- It supports sheet metal while a laser cuts through the sheet, and it gets burnt in use.
- 50 stand across each pallet, 75 mm apart.
- The pallet's side walls are 1,880 mm apart inside.
- From the underside of these walls as datum, the sheet lies at 115 mm. The part rests at 45 mm in upright slots 3.4 mm wide, at both ends and in the middle.
- On one side wall, stop bars for the sheet reach 25 mm inward over the ends of 24 of the 50. Their undersides are at 100 mm.
- A full pallet puts 312 N on each, spread along its length. The middle support can yield, so the part must survive without it.
- Slugs must fall past it, and little of it may touch the sheet.
- One person changes it by hand.
- 4,000 a year equip new machines; users will want spares.

Since the beam destroys this part, it should be cheap to cut and quick to change. I laser-cut it from 4 mm S235, without folds or paint. That is too thick for slots of 3.4 mm, so I ask the designer of the slotted supports to make all three slots 4.4 mm wide. The 0.4 mm of play then lets it drop in, and at 1,878 mm long it has 1 mm free at each end. Its last 27 mm at each end have no teeth and pass 7 mm below the stop bars; there, that end goes in first and the other is then lowered.

The upper edge has 38 teeth at a pitch of 48 mm. Each is 22 mm high with a 4 mm tip, so the sheet touches only a small part of the edge and slugs can tip through between the points.

Below the teeth, 48 mm of solid height carries the load. If the middle support gives way altogether, the stress is 0.166 x 1,878² / 8 divided by (4 x 48² / 6) = 48 MPa, and the sag is 3.5 mm. The steel bears that stress, but so thin a strip, held only at its ends, can buckle sideways. With a sideways bending stiffness of 53.8 million N mm² and a twisting stiffness of 77.6 million N mm², it does so at 28.3 x √(53.8 x 77.6) million / 1,878² = 518 N, and the load is 312 N. At 3 mm thick it would buckle at 220 N. Only the sheet's grip on the tips would then hold it, which can't be relied on.

So at 4 mm the part survives without the middle support. The sag of 3.5 mm is too much for good cutting, though, so the middle support still matters.

It weighs 3.5 kg. Both ends are alike, so it can be turned round when one area is burnt.

The model, in build123d:

```python
"""Slat, drawn lying flat: x runs along it from its middle, y up from its lower edge, which rests 45 above the brief's datum."""

from build123d import *

WIDTH = 2620
LOWER_TRACK_X = 340
PALLET_TUBE = (60, 100, 8, 10)
DECK_X = LOWER_TRACK_X + PALLET_TUBE[0] / 2
DECK_W = WIDTH - 2 * DECK_X
SLAT_T = 4  # at 3 it would buckle sideways without its middle support
SLAT_Z = 45
SLAT_TOP = 115
TOOTH = 48
TOOTH_H = 22


def outline(points, radii=()):
    """A polygon; radii: (number of the corner, radius)."""
    with BuildSketch() as s:
        Polygon(*points, align=None)
        for k, r in radii:
            fillet(s.vertices().sort_by_distance((*points[k], 0))[0], r)
    return s.sketch


half, root, teeth = DECK_W / 2 - 1, SLAT_TOP - SLAT_Z - TOOTH_H, 38
tips = [TOOTH * (k - (teeth - 1) / 2) for k in range(teeth)][::-1]
edge = [pt for x in tips for pt in ((x + TOOTH / 2, root), (x + 2, root + TOOTH_H), (x - 2, root + TOOTH_H))]
with BuildPart() as p:
    extrude(outline([(-half, 0), (half, 0), (half, root), *edge, (tips[-1] - TOOTH / 2, root), (-half, root)]), SLAT_T)

result = p.part
```
